Moist room air must stay out of a bead mill's cold chamber when its lid is shut. Please design the seal between deck and lid.

The datum is the chamber's centre. The deck is flat, with an opening 296 mm square and 20 mm corners. When shut, the lid's flat underside stands 4 mm above the deck. The lid's liner hangs slightly lower and reaches 146 mm from the centre on each side. On the left, a slot in the lid begins at 166.5 mm, and the seal has to stay inside it.

The lid's hinge lies 205 mm behind the centre. Pressing its front edge, 222 mm in front, may take 60 N at most for seal, gas spring, friction and latch together.

One side of the seal faces air at about -30 °C, the other a 25 °C room. It is wiped with detergent or 70% ethanol. 300 a year.

The shutting force rules here, since the seal is more than a metre long. I choose soft EPDM foam, which stays elastic in the cold and bears the cleaning agents.

It is a square frame, die-cut from 6 mm sheet in one piece, so there is no joint to leak. The shut lid presses it to 4 mm, by a third of its height. That takes up unevenness in two folded sheets.

Inside it is 298 mm square, 1 mm back from the deck's opening and 3 mm clear of the liner. Outside it is 326 mm, which leaves 3.5 mm to the slot in the lid. The web is thus 14 mm wide, and its area is about 16,800 mm². At roughly 4 kPa it pushes back with 67 N. At the lid's front edge that is 67 x 205 / 427 = 32 N, which leaves 28 N for the rest. The corners are rounded in line with the opening.

The part in build123d (millimetres):

```python
"""Gasket."""

from build123d import *

UP = (0, 0, 1)
CLEAR = {3: 3.4, 4: 4.5, 5: 5.5, 6: 6.6}
TRAY = 296
TRAY_R = 20
GASKET, GASKET_T = (298, 326), 6


def at(point, way, across=None):
    return Plane(point, x_dir=across, z_dir=way).location


def holes(points, d, deep, way=UP):
    """Holes in the piece in hand, to that depth on both sides of each point."""
    with Locations(*[at(p, way) for p in points]):
        Cylinder(d / 2, 2 * deep, mode=Mode.SUBTRACT)


def make_frame(inside, outside, t, studs=()):
    """A square frame whose corners run in line with those of the deck's opening, which is TRAY wide with corners of TRAY_R."""
    with BuildPart() as frame:
        with BuildSketch():
            RectangleRounded(outside, outside, TRAY_R + (outside - TRAY) / 2)
            RectangleRounded(inside, inside, TRAY_R + (inside - TRAY) / 2, mode=Mode.SUBTRACT)
        extrude(amount=t)
        if studs:
            holes(studs, CLEAR[5], t)
    return frame.part


result = make_frame(*GASKET, GASKET_T)
```
